In a turbomolecular pump, rings of fixed vanes alternate with rotor blades. Spacers stack the vane rings, hold them and keep them on the axis. This one serves the three lowest stages. The datum is the underside of the vane ring below it.
- That vane ring is 1 mm thick, 264.4 mm across and split in two halves. It lies on a ledge 264.9 mm across, 3 mm high, with a 259 mm bore.
- The next vane ring's underside is at 14 mm. The spacer above has a 265 mm socket that reaches 2.5 mm below that ring and must be centred.
- Rotor blades 256 mm across spin inside.
- The casing's bore is 272 mm.
- The stack is clamped with 72 kN, all of which must pass through the vane rings.
- Chlorine and fluorides under vacuum; bakes up to 120 °C.
- 1,200 a year.

Each spacer does the same two jobs at both ends, so it has a socket below and a matching ledge on top, and the stages nest in any number. It is turned from 6061-T6 aluminium and nickel-plated against the gas.

The body is 13 mm high between the vane rings, which with the 1 mm ring makes the 14 mm stage. A lip with a 265 mm bore hangs 3.5 mm lower. It passes the vane ring, keeps its two halves together and grips 2.5 mm of the ledge with 0.1 mm of play. It ends 0.5 mm above the ledge's foot, so the clamping force cannot bypass the vanes.

The 259 mm bore leaves 1.5 mm to the blade tips, and the 271 mm outside leaves 0.5 mm to the casing.

The smallest section is the ledge's end face, 2.65 mm wide after its chamfer: 72,000 / 2,180 = 33 MPa, far below yield.

The model, in OpenSCAD:

```openscad
// Lower spacer. The solid's z = 0 is the top of the vane ring below, 1 mm above the brief's datum;
// section() still counts z from the datum, the ring's underside.

$fn = 360;

vane_h = 5;
row_h = 6;
gap = 1.5;
sheet = 1;

spacer_bore = 259;
spacer_step = 265;
spacer_d = 271;
ledge = 3;
lip = 2.5;

ring_play = 0.1;

edge_chamfer = 0.3;
lip_chamfer = 0.4;

stage_height = vane_h + row_h + 2 * gap;

// Corners of the raised ledge that carries a stator's rim and centres the next spacer.
function stator_seat(z, c = edge_chamfer) =
    let (step = (spacer_step - ring_play) / 2)
    [
        [spacer_d / 2, z - ledge - c],
        [spacer_d / 2 - c, z - ledge],
        [step, z - ledge],
        [step, z - c],
        [step - c, z],
        [spacer_bore / 2, z]
    ];

// Half section of the spacer, r along x and z along y.
module section() {
    polygon(concat(
        [
            [spacer_bore / 2, sheet],
            [spacer_step / 2, sheet],
            [spacer_step / 2, -lip + lip_chamfer],
            [spacer_step / 2 + lip_chamfer, -lip],
            [spacer_d / 2 - edge_chamfer, -lip],
            [spacer_d / 2, -lip + edge_chamfer]
        ],
        stator_seat(stage_height)
    ));
}

module spacer() {
    translate([0, 0, -sheet])
        rotate_extrude()
            section();
}

spacer();
```
